- Holds the end of a fixed gear pin in the plastic case of a small gearbox.
- The pin is hardened steel, 2.97 mm across, and slips in by hand when the case is closed. Datum: the bush's open face; the pin enters at least 1.8 mm.
- Seat: a blind hole, moulded 4.95 ± 0.045 mm across, in a boss of glass-filled nylon, 8 mm across. At most 2.2 mm of depth is available behind the open face.
- A hardened gear turns 0.1 mm in front of that face and may rub on it.
- Load: up to 270 N sideways at stall.
- Greased, up to 70 °C.
- 60,000 a year, three in each gearbox.

Set straight into the nylon, the pin would press with 270 / (2.97 x 1.8) = 51 MPa and slowly widen its hole. A bush 5 mm across, seated 2 mm deep, brings that down to 270 / (5 x 2) = 27 MPa and still leaves 1.5 mm of boss around it.

At 60,000 a year this is work for a bar lathe, and brass C360 turns quickly. It also makes a good thrust face for the hardened gear, which would wear the nylon.

The bore is 2.98 mm, only 0.01 over the pin, because any play here tilts a gear. The length of 2.1 mm uses the depth there is. A 0.3 mm chamfer at the open end catches the pin when the case is closed blind. The other end is tapered outside, so the bush starts straight in its seat before the press fit takes hold.

A smooth bush would be only 5 - 4.995 = 0.005 mm oversize in the widest seat, too little to hold in warm nylon while a gear rubs on it. So a straight knurl of 0.5 mm pitch is rolled behind the taper, up to 5.1 mm across the crests, which bite at least (5.1 - 4.995) / 2 = 0.05 mm deep all round and leave (8 - 5.1) / 2 = 1.45 mm of boss outside them. It stops 0.3 mm short of the open face, which keeps its burr away from the gear. The bore is reamed after the rolling, which can squeeze it.

The model, in CadQuery:

```python
"""Pin bush. Z = 0 is the end that goes into the seat first; the open face, the brief's datum, is at Z = BUSH_L."""

import cadquery as cq

LEAD_IN = 0.3
BORE_CHAMFER = 0.15
BUSH_BORE = 2.98
BUSH_D = 5
BUSH_L = 2.1
KNURL_D = 5.1  # across the crests, rolled up from BUSH_D
KNURL_DEPTH = 0.16
KNURL_GROOVES = 31  # 0.5 pitch

BUSH_PROFILE = [(BUSH_BORE / 2, BORE_CHAMFER), (BUSH_BORE / 2 + BORE_CHAMFER, 0), (BUSH_D / 2 - LEAD_IN / 2, 0),
                (KNURL_D / 2, LEAD_IN + KNURL_D - BUSH_D), (KNURL_D / 2, BUSH_L - LEAD_IN), (BUSH_D / 2, BUSH_L - LEAD_IN), (BUSH_D / 2, BUSH_L),
                (BUSH_BORE / 2 + LEAD_IN, BUSH_L), (BUSH_BORE / 2, BUSH_L - LEAD_IN)]

bush = cq.Workplane("XZ").polyline(BUSH_PROFILE).close().revolve(360, (0, 0, 0), (0, 1, 0))

# the straight knurl's 90-degree grooves, which run out on the taper and stop short of the open face
reach = 1.25 * KNURL_DEPTH  # just past the crests
groove = cq.Workplane("XY").polyline([(0, 0), (reach, -reach), (reach, reach)]).close().extrude(BUSH_L - LEAD_IN)
grooves = (
    cq.Workplane("XY")
    .polarArray(KNURL_D / 2 - KNURL_DEPTH, 0, 360, KNURL_GROOVES)
    .eachpoint(lambda loc: groove.val().moved(loc))
)

result = bush.cut(grooves)
```
